This small circuit board plugs into a breadboard in a hand-held light sculpture. It carries the motion sensor, the light strip's socket and the charging socket. Make one a year. Datum: a point level with the board's underside; X right, Y rear.

- The breadboard's top is 2.54 mm below. Six pins at 2.54 mm pitch stand at X 6, from Y -0.65 to 12.05; two more at X -4.16, Y -4.46 and -1.92.
- A wall on the left, X -10.3 to -11.1, has a slot 11.9 x 1.8 mm centred at Y 9.25. Above it, from the board's top up, an opening 9.3 x 3.3 mm centred at Y 9.3 lets the USB-C socket through.
- A tab in front, Y -18.0 to -18.8, has a slot 5.4 x 1.8 mm centred at X 6.5.
- The USB-C socket faces left at Y 9.3. Its four legs stand 8.64 mm apart across and 3.8 mm along.
- The strip's three-pole socket, 2 mm pitch, faces forward.
- A charging plug pushes or pulls with 20 N.

The charging plug is the hard load. It acts about 5.7 mm above the breadboard, so 20 N gives 115 N mm that tries to tilt the board. Pins held only by friction would walk out. I let the board's own outline take it: over the 16.7 mm from the wall to the six-pin row, a push puts about 7 N on the left slot. A pull lifts the right side instead, and there the front tongue holds the board down. The board then turns on the front left corner of the two-pin header's bar. If no pin grips, that puts about 13 N on the front slot and 8 N on the left one.

The board is 1.6 mm FR4, etched and cut to 18 x 30 mm, with two tongues. The left one is 3 x 11.5 mm and passes through the wall; the front one is 5 x 4.5 mm and passes through the tab. Each has 0.1 mm of play above and below.

The USB socket sits at the left edge and over the wide tongue, so its mouth reaches through the wall. Its legs go into four slots of 1.2 x 0.6 mm. The header holes are 1 mm, and three of 0.75 mm take the strip's socket at the front. Corners are rounded to 1 mm.

The model, in FreeCAD:

```python
"""Sensor board."""

import FreeCAD as App
import Part
from FreeCAD import Vector

BREAD_Y = -9
GRID = 2.54
ROWS = 30
COLUMNS = dict(zip("abcdefghij", [k * GRID for k in (-5.5, -4.5, -3.5, -2.5, -1.5, 1.5, 2.5, 3.5, 4.5, 5.5)]))
RAILS = [k * GRID for k in (-9.5, -8.5, 8.5, 9.5)]
PCB = 1.6
SENSOR_W, SENSOR_L, SENSOR_R = 18, 30, 1
SIDE_TONGUE, FRONT_TONGUE = (3, 11.5), (5, 4.5)  # across and along; they reach through the slots, and the first carries the charging socket
SENSOR_ROW, SENSOR_PINS, SENSOR_HEADER_X, SENSOR_HEADER_Y = 6, 6, 6, -0.65  # its header's first pin, in column b
STEADY_PINS, STEADY_AT = 2, -10.5  # two more stand in the rail, against the plugs' push
HEADER_HOLE = 1
PH_PITCH = 2
PH_HOLE = 0.75
PH_NOSE = 6.25
SOCKET_X, SOCKET_Y = -4, PH_NOSE - SENSOR_L / 2
USB_X = -9
USB_Y = 9.3
USB_LEGS, USB_LEG_SPAN, USB_SLOT = (0.8, -3), 8.64, (1.2, 0.6)  # GCT USB4125


def row_y(row):
    return (row - (ROWS + 1) / 2) * GRID


SENSOR = Vector(COLUMNS["b"] - SENSOR_HEADER_X, BREAD_Y + row_y(SENSOR_ROW) - SENSOR_HEADER_Y, 0)
SENSOR_HEADER = Vector(SENSOR_HEADER_X, SENSOR_HEADER_Y + (SENSOR_PINS - 1) * GRID / 2, 0)
STEADY_HEADER = Vector(RAILS[1] - SENSOR.x, BREAD_Y + STEADY_AT * GRID - SENSOR.y, 0)
CHARGE_SOCKET = App.Placement(Vector(USB_X, USB_Y, 0), App.Rotation(Vector(0, 0, 1), -90))
CHARGE_LEGS = [CHARGE_SOCKET.multVec(Vector(way * USB_LEG_SPAN / 2, -y, 0)) for way in (1, -1) for y in USB_LEGS]


def ph_poles(poles):
    return [(k - (poles - 1) / 2) * PH_PITCH for k in range(poles)]


def pin_row(pins):
    return [Vector(0, (k - (pins - 1) / 2) * GRID, 0) for k in range(pins)]


def sensor_blank():
    blank = Part.makeBox(SENSOR_W, SENSOR_L, PCB, Vector(-SENSOR_W / 2, -SENSOR_L / 2, 0))
    side = Part.makeBox(*SIDE_TONGUE, PCB, Vector(-SENSOR_W / 2 - SIDE_TONGUE[0], SENSOR_L / 2 - SIDE_TONGUE[1], 0))
    front = Part.makeBox(*FRONT_TONGUE, PCB, Vector(SENSOR_W / 2 - FRONT_TONGUE[0], -SENSOR_L / 2 - FRONT_TONGUE[1], 0))
    blank = blank.multiFuse([side, front]).removeSplitter()
    corners = [e for e in blank.Edges if e.BoundBox.ZLength > PCB / 2]
    return blank.makeFillet(SENSOR_R, corners)


def slot(length, width, at):
    r = width / 2
    x = length / 2 - r
    edges = [
        Part.LineSegment(Vector(-x, -r, 0), Vector(x, -r, 0)).toShape(),
        Part.Arc(Vector(x, -r, 0), Vector(x + r, 0, 0), Vector(x, r, 0)).toShape(),
        Part.LineSegment(Vector(x, r, 0), Vector(-x, r, 0)).toShape(),
        Part.Arc(Vector(-x, r, 0), Vector(-x - r, 0, 0), Vector(-x, -r, 0)).toShape(),
    ]
    return Part.Face(Part.Wire(edges)).extrude(Vector(0, 0, PCB)).translated(at)


holes = [
    Part.makeCylinder(HEADER_HOLE / 2, PCB, header + pin)
    for header, pins in ((SENSOR_HEADER, SENSOR_PINS), (STEADY_HEADER, STEADY_PINS))
    for pin in pin_row(pins)
]
holes += [Part.makeCylinder(PH_HOLE / 2, PCB, Vector(SOCKET_X + x, SOCKET_Y, 0)) for x in ph_poles(3)]
holes += [slot(*USB_SLOT, leg) for leg in CHARGE_LEGS]

board = sensor_blank().cut(holes)

result = board
Part.show(result)
```
